- Electrical bridge for a servo's position sensor: it joins a carbon strip to a collector strip while the slider above moves 9.1 mm.
- Fixed under a nylon slider, 5.3 x 2.3 mm, on two pegs that taper from 0.55 mm at the root to 0.45 mm at the tip and are then melted over it into 0.9 mm heads. They stand 1.1 and 2.1 mm behind the slider's middle, on its centre line.
- The strips lie 0.84 mm below the slider's underside. Each is 1.15 mm wide, centred 0.7 mm to one side of the centre line.
- To stay on the strips at both ends of travel, contact must fall 1.4 to 2.7 mm ahead of the slider's middle.
- Play and print error can shift it 0.24 mm sideways.
- It must not stick out past the slider's ends.
- Signal current only, in damp air. 100,000 a year.

Contact has to survive damp at a tiny current, so the part is phosphor bronze with a gold flash, and each strip gets two fingers in case one lifts.

It is stamped from 0.05 mm strip in a progressive die. The fingers are 0.25 mm wide with 0.1 mm between the pair, so a pair covers 0.6 mm of a 1.15 mm strip. That leaves 0.275 mm each side against 0.24 mm of possible shift.

They slope down at 17° for 2.6 mm to cover the 0.84 mm drop, and touch 2.15 mm ahead of the slider's middle, well inside the allowed span. The tips turn back up at 30°, so they slide both ways without digging in.

The 2.1 mm base has two 0.55 mm holes for the pegs. The shape given is the fitted one, just touching; extra set for contact pressure is to be fixed on first samples.

The part in FreeCAD (millimetres):

```python
"""Wiper. Lying on its back: the base on z = 0, and the fingers rising to the tracks.

x = 0 is the root of the fingers, 0.5 behind the slider's middle.
"""

import FreeCAD as App
import Part
from FreeCAD import Vector
from math import cos, radians, sin

AXIS_Z = 2.5  # the slider's axis above the board that carries the strips; FOOT_BOTTOM is measured from this axis
TRACK_Y = 0.7  # carbon on one side of the centre line, collector on the other
TRACK_T = 0.06  # 0.015 of ink, on bare laminate or on copper; both strips are drawn at one height
FOOT_BOTTOM = -1.6
PEG_XS = (-2.1, -1.1)
PEG_D = 0.55
WIPER_X, WIPER_T, WIPER_BASE_L, WIPER_HOLE_D = -0.5, 0.05, 2.1, PEG_D
FINGER_W, FINGER_GAP, FINGER_SLOPE, TIP_SLOPE, TIP_L, WIPER_BEND_R = 0.25, 0.1, 17, 30, 0.3, 0.2
SLIT_IN = 0.15  # the slits run on past the bend
FINGER_YS = [side * TRACK_Y + k * (FINGER_W + FINGER_GAP) / 2 for side in (-1, 1) for k in (-1, 1)]
WIPER_W = FINGER_YS[-1] - FINGER_YS[0] + FINGER_W
WIPER_RISE = AXIS_Z + FOOT_BOTTOM - TRACK_T
FINGER_L = (WIPER_RISE - WIPER_T - (2 * WIPER_BEND_R + WIPER_T) * (1 - cos(radians(FINGER_SLOPE)))) / sin(radians(FINGER_SLOPE))


def along(slope, length):
    """A step up a slope in the XZ plane."""
    return Vector(length * cos(radians(slope)), 0, length * sin(radians(slope)))


edges, starts, ends = [], [], []
for height, first_r, second_r in ((0, WIPER_BEND_R + WIPER_T, WIPER_BEND_R), (WIPER_T, WIPER_BEND_R, WIPER_BEND_R + WIPER_T)):
    start = Vector(-WIPER_BASE_L, -WIPER_W / 2, height)
    base = Vector(0, -WIPER_W / 2, height)
    root_centre = base + Vector(0, 0, first_r)
    root_mid = root_centre + along(FINGER_SLOPE / 2 - 90, first_r)
    root = root_centre + along(FINGER_SLOPE - 90, first_r)
    finger = root + along(FINGER_SLOPE, FINGER_L)
    heel_centre = finger + along(FINGER_SLOPE - 90, second_r)
    heel_mid = heel_centre + along((FINGER_SLOPE - TIP_SLOPE) / 2 + 90, second_r)
    heel = heel_centre + along(90 - TIP_SLOPE, second_r)
    tip = heel + along(-TIP_SLOPE, TIP_L)
    edges += [
        Part.LineSegment(start, base).toShape(),
        Part.Arc(base, root_mid, root).toShape(),
        Part.LineSegment(root, finger).toShape(),
        Part.Arc(finger, heel_mid, heel).toShape(),
        Part.LineSegment(heel, tip).toShape(),
    ]
    starts.append(start)
    ends.append(tip)
edges.append(Part.LineSegment(*ends).toShape())
edges.append(Part.LineSegment(*starts).toShape())
profile = Part.Face(Part.Wire(Part.sortEdges(edges)[0]))
wiper = profile.extrude(Vector(0, WIPER_W, 0))

cutters = []
for left, right in zip(FINGER_YS, FINGER_YS[1:]):
    y = (left + right) / 2
    r = (right - left - FINGER_W) / 2
    x_round, x_end = r - SLIT_IN, 2 * FINGER_L - SLIT_IN
    low, high = Vector(x_round, y - r, -WIPER_T), Vector(x_round, y + r, -WIPER_T)
    outline = Part.Wire([
        Part.Arc(high, Vector(-SLIT_IN, y, -WIPER_T), low).toShape(),
        *Part.makePolygon([low, Vector(x_end, y - r, -WIPER_T), Vector(x_end, y + r, -WIPER_T), high]).Edges,
    ])
    cutters.append(Part.Face(outline).extrude(Vector(0, 0, 2 * WIPER_RISE)))
for x in PEG_XS:
    cutters.append(Part.makeCylinder(WIPER_HOLE_D / 2, 2 * WIPER_RISE, Vector(x - WIPER_X, 0, -WIPER_T)))
wiper = wiper.cut(cutters)

result = wiper
Part.show(result)
```
